- One of two identical toothed rings that turn inside a stepper motor, one at each pole of an axial magnet. The second is fitted half a tooth round. z = 0 is the face toward the magnet.
- The motor makes 200 steps a turn, four to a tooth.
- Stator around it: bore 50, teeth 1.3 wide at 7.2 degrees. Radial air gap 0.1.
- Shaft: 21.97 seat with a straight knurl, 22.06 to 22.10 over its crests, 8 long and centred 5.5 from z = 0. A 26 mm collar stops the ring at z = 0.
- A bearing hub stands at z = 11.7 and does not turn.
- Holding torque on the pair: 2.2 N m. Speed: up to 1,500 rpm.
- 100,000 a year.

Four steps to a tooth and 200 steps a turn give 50 teeth. They are 1.3 wide, like the stator's, or 0.42 of the pitch, and 1.3 deep.

The ring carries changing flux, so it is a stack of 22 interlocked sheets of 0.5 mm M400-50A: 11 long, which leaves 0.7 to the hub. I stamp it from its own strip. The disc left over from the stator's bore would be too small once both parts have stock for finishing.

The outside is 49.8 for the 0.1 air gap. A stamped edge pressed on a knurl would not run true enough for that, so the teeth are ground on the shaft, both rings in one pass.

The bore is 22 and stays as stamped. At ±0.03 it is always smaller than the knurl's crests, by 0.03 to 0.13, so the ring grips without a ground bore.

CAD program (build123d, mm):

```python
"""Rotor core."""

import math
from build123d import *

ROTOR_TEETH = 50
BORE_D, AIR_GAP, TOOTH_W, TOOTH_H = 50, 0.1, 1.3, 1.3
CORE_L, CORE_BORE = 11, 22
ROTOR_D = BORE_D - 2 * AIR_GAP
stock = 0

gullet = math.pi * ROTOR_D / ROTOR_TEETH - TOOTH_W
with BuildPart() as core:
    with BuildSketch():
        Circle(ROTOR_D / 2 + stock)
        Circle(CORE_BORE / 2, mode=Mode.SUBTRACT)
        with PolarLocations(ROTOR_D / 2, ROTOR_TEETH):
            SlotOverall(2 * TOOTH_H, gullet, mode=Mode.SUBTRACT)
    extrude(amount=CORE_L)

result = core.part
```
